- Middle one of three lengths of a portable drone catapult's rail. A carriage rolls along it, and elastics and ropes run inside.
- Datum: front end, centre of the top face. The rear joint is at 720 mm.
- The neighbouring lengths are 75 mm square outside with a 70 mm square bore; the tracks must run on flush.
- Hollow spigots, 69.3 mm square, reach 80 mm in from the front and 120 mm in from the rear. Their M4 threads face the underside at 55 and 630 mm, 21 mm either side of centre.
- Rollers 12 mm wide run on top and underside, centred 31.8 mm out, with up to 1,250 N each. Guides slide on both sides.
- A yoke 45 mm wide passes inside.
- One person carries the launcher, so mass counts.
- Outdoors, in rain and dust. 200 a year.

The neighbours fix the section, so this is stock 75 × 2.5 mm tube in 6061-T6, sawn and then milled on four sides.

Plain, it would weigh 1.4 kg. Five pairs of triangular windows at 105 mm pitch, with slots in the top and slots and holes in the floor, remove about 0.45 kg. The windows run from 85 to 599 mm, which keeps them clear of both spigots.

Chords 11 mm high remain along the edges. A roller in the middle of an 84 mm opening bends one with 1,250 × 84/8 = 13 N·m, about 180 MPa on 74 mm³. 6061-T6 yields at about 275 MPa. Window corners have a 3.5 mm radius for the cutter.

The top slots are 38 mm wide and the floor slots 34 mm, so the tracks stay whole. The four 4.5 mm screw holes also lie between the tracks. One more top slot lies over the front spigot.

The model, in build123d:

```python
"""Middle rail."""

import math
from build123d import *

CLEAR = {3: 3.4, 4: 4.5, 5: 5.5, 6: 6.6, 10: 10.5}
RAIL = 75
WALL = 2.5
MIDDLE_L = 720
CELL, POST, CHORD, DIAGONAL, WINDOW_R = 105, 11, 11, 10, 3.5
MIDDLE_WINDOWS, MIDDLE_CELLS = 85, 5
TOP_SLOT_L, TOP_SLOT_W = 88, 38
BAND_SLOT_L = 56
MIDDLE_BAND_SLOTS = (42,)
FLOOR_SLOT_L, FLOOR_SLOT_W, FLOOR_HOLE_D, FLOOR_SLOT_AT, FLOOR_HOLE_AT = 62, 34, 18, 34, 82
SPIGOT_SCREWS, SPIGOT_SCREW_X = (-90, 55), 21  # inside the rollers' tracks
SIDES = (1, -1)


def block(x0, x1, y0, y1, z0, z1, mode=Mode.ADD):
    add(Solid.make_box(x1 - x0, y1 - y0, z1 - z0, Plane((x0, y0, z0))), mode=mode)


def hole(d, at, way, depth):
    add(Solid.make_cylinder(d / 2, depth, Plane(at, z_dir=way)), mode=Mode.SUBTRACT)


def rounded(corners):
    """A face from corners (u, v) or (u, v, radius)."""
    with BuildSketch() as face:
        with BuildLine():
            Polyline(*[c[:2] for c in corners], close=True)
        make_face()
        for c in corners:
            if len(c) > 2:
                fillet(face.vertices().sort_by_distance((*c[:2], 0))[0], c[2])
    flat = face.sketch.face()
    return flat if flat.normal_at().Z > 0 else -flat


def rail_tube(length):
    block(-RAIL / 2, RAIL / 2, 0, length, -RAIL, 0)
    block(WALL - RAIL / 2, RAIL / 2 - WALL, 0, length, WALL - RAIL, -WALL, Mode.SUBTRACT)


def truss(first, cells, band_slots):
    """Pairs of triangular windows in both sides, slots in the top, slots and holes in the floor."""
    long, top, low = CELL - POST, -CHORD, CHORD - RAIL
    slope = math.atan2(top - low, long)
    along, up = DIAGONAL / 2 / math.sin(slope), DIAGONAL / 2 / math.cos(slope)
    pair = [rounded([(0, top, WINDOW_R), (0, low + up, WINDOW_R), (long - along, top, WINDOW_R)]),
            rounded([(long, low, WINDOW_R), (long, top - up, WINDOW_R), (along, low, WINDOW_R)])]
    starts = [first + k * CELL for k in range(cells)]
    with BuildSketch(Plane.YZ) as windows:
        with Locations(*[(y, 0) for y in starts]):
            add(pair)
    extrude(windows.sketch, RAIL, both=True, mode=Mode.SUBTRACT)
    with BuildSketch() as slots:
        with Locations(*[(0, y + long / 2) for y in starts]):
            SlotOverall(TOP_SLOT_L, TOP_SLOT_W, rotation=90)
        with Locations(*[(0, y) for y in band_slots]):
            SlotOverall(BAND_SLOT_L, TOP_SLOT_W, rotation=90)
    extrude(slots.sketch, -WALL, mode=Mode.SUBTRACT)
    with BuildSketch(Plane.XY.offset(-RAIL)) as floor:
        with Locations(*[(0, y + FLOOR_SLOT_AT) for y in starts]):
            SlotOverall(FLOOR_SLOT_L, FLOOR_SLOT_W, rotation=90)
        with Locations(*[(0, y + FLOOR_HOLE_AT) for y in starts]):
            Circle(FLOOR_HOLE_D / 2)
    extrude(floor.sketch, WALL, mode=Mode.SUBTRACT)


def spigot_screws(*ys):
    for y in ys:
        for side in SIDES:
            hole(CLEAR[4], (side * SPIGOT_SCREW_X, y, -RAIL), (0, 0, 1), WALL)


with BuildPart() as rail:
    rail_tube(MIDDLE_L)
    truss(MIDDLE_WINDOWS, MIDDLE_CELLS, MIDDLE_BAND_SLOTS)
    spigot_screws(SPIGOT_SCREWS[1], MIDDLE_L + SPIGOT_SCREWS[0])

result = rail.part
```
